- First gear of a small servo's drive, turning with the motor's shaft.
- Heights are from the motor's front face, in mm. Its boss ends at 0.8; the 1.0 shaft ends at 2.6.
- Drives a wheel of 46 teeth, module 0.3, 20°, profile shift -0.5, on an axis 8.25 away. The wheel's teeth lie between 1.5 and 2.3 and may rise by 0.2.
- Surroundings: a round room 4.0 across, closed at 2.9 and open toward the wheel.
- Torque up to 4.5 mN m, either way; speed up to 34,500 rpm; greased.
- 20,000 a year.

Centres of 8.25 mm at module 0.3 make 55 teeth in all, so this gear has 9. So few teeth would be badly undercut, so the profile is shifted out by 0.4. The tip is then 3.54 mm across and clears the 4.0 mm room.

The tooth force is small: 4.5 mN m / 1.35 mm = 3.3 N. Brass carries that and cuts quickly. The blank is turned, drilled and reamed from bar, then hobbed from end to end.

It is 1.6 mm long, from 1.0 to 2.6, so the wheel's teeth stay covered as it rises, and 0.2 mm remains above the motor's boss. The bore is 0.985 mm, a press fit on the shaft without key or glue. About 0.6 mm of brass is left between bore and tooth root. A countersink at one end starts it on the shaft.

CAD program (OpenSCAD, mm):

```openscad
// Motor pinion. Its lower end is at z = 0, which lies 1.0 above the motor's front face.
//
// MOTOR_PINION_Z counts from the servo's base, 13.0 below that face.

$fn = 96;

LEAD_IN = 0.3;
PRESSURE_ANGLE = 20;
PINION_LASH = 0.015;  // comes off each tooth
MODULE = 0.3;
TEETH = 9;
SHIFT = 0.4;
SHAFT_PRESS = 0.015;

pitch_r = MODULE * TEETH / 2;
tip_r = pitch_r + MODULE * (1 + SHIFT);
root_r = tip_r - 2.25 * MODULE;

MOTOR_PINION_Z = [14.0, 15.6];
GEAR_EDGE = 0.1;
MOTOR_SHAFT_D = 1;

length = MOTOR_PINION_Z[1] - MOTOR_PINION_Z[0];
bore = MOTOR_SHAFT_D - SHAFT_PRESS;
eps = 0.01;

function polar(radius, angle) = radius * [cos(angle), sin(angle)];

// Points on the arc from a through b to c, for arcs of less than half a turn.
function arc(a, b, c, steps = 12) =
    let (
        p = b - a,
        q = c - a,
        centre = a + [q.y * (p * p) - p.y * (q * q), p.x * (q * q) - q.x * (p * p)] / (2 * cross(p, q)),
        u = a - centre,
        v = c - centre,
        sweep = atan2(cross(u, v), u * v)
    )
    [for (i = [0:steps])
        let (t = sweep * i / steps)
        centre + [u.x * cos(t) - u.y * sin(t), u.x * sin(t) + u.y * cos(t)]];

function involute(a) = tan(a) * 180 / PI - a;

// Involute teeth, the first on +X; tip is the radius where they end.
module tooth_outline(tip) {
    base = pitch_r * cos(PRESSURE_ANGLE);
    thickness = MODULE * (PI / 2 + 2 * SHIFT * tan(PRESSURE_ANGLE)) - PINION_LASH;
    radii = [root_r, (root_r + tip) / 2, tip];
    half = [for (r = radii)
        thickness / (2 * pitch_r) * 180 / PI + involute(PRESSURE_ANGLE) - involute(acos(min(base / r, 1)))];
    step = 360 / TEETH;
    root_steps = 8;
    root_gap = step - 2 * half[0];

    polygon([for (k = [0:TEETH - 1])
        let (
            middle = k * step,
            rising = [for (i = [0:2]) polar(radii[i], middle - half[i])],
            falling = [for (i = [0:2]) polar(radii[i], middle + half[i])]
        )
        each concat(
            arc(rising[0], rising[1], rising[2]),
            [polar(tip, middle)],
            arc(falling[2], falling[1], falling[0]),
            [for (i = [1:root_steps - 1]) polar(root_r, middle + half[0] + root_gap * i / root_steps)]
        )]);
}

// The turned blank, with the countersink at the bore's lower mouth.
module pinion_blank() {
    e = GEAR_EDGE;
    rotate_extrude()
        polygon([
            [bore / 2, LEAD_IN],
            [bore / 2 + LEAD_IN, 0],
            [tip_r - e, 0],
            [tip_r, e],
            [tip_r, length - e],
            [tip_r - e, length],
            [bore / 2, length]
        ]);
}

intersection() {
    pinion_blank();
    translate([0, 0, -eps])
        linear_extrude(length + 2 * eps)
            tooth_outline(tip_r + 0.01);
}
```
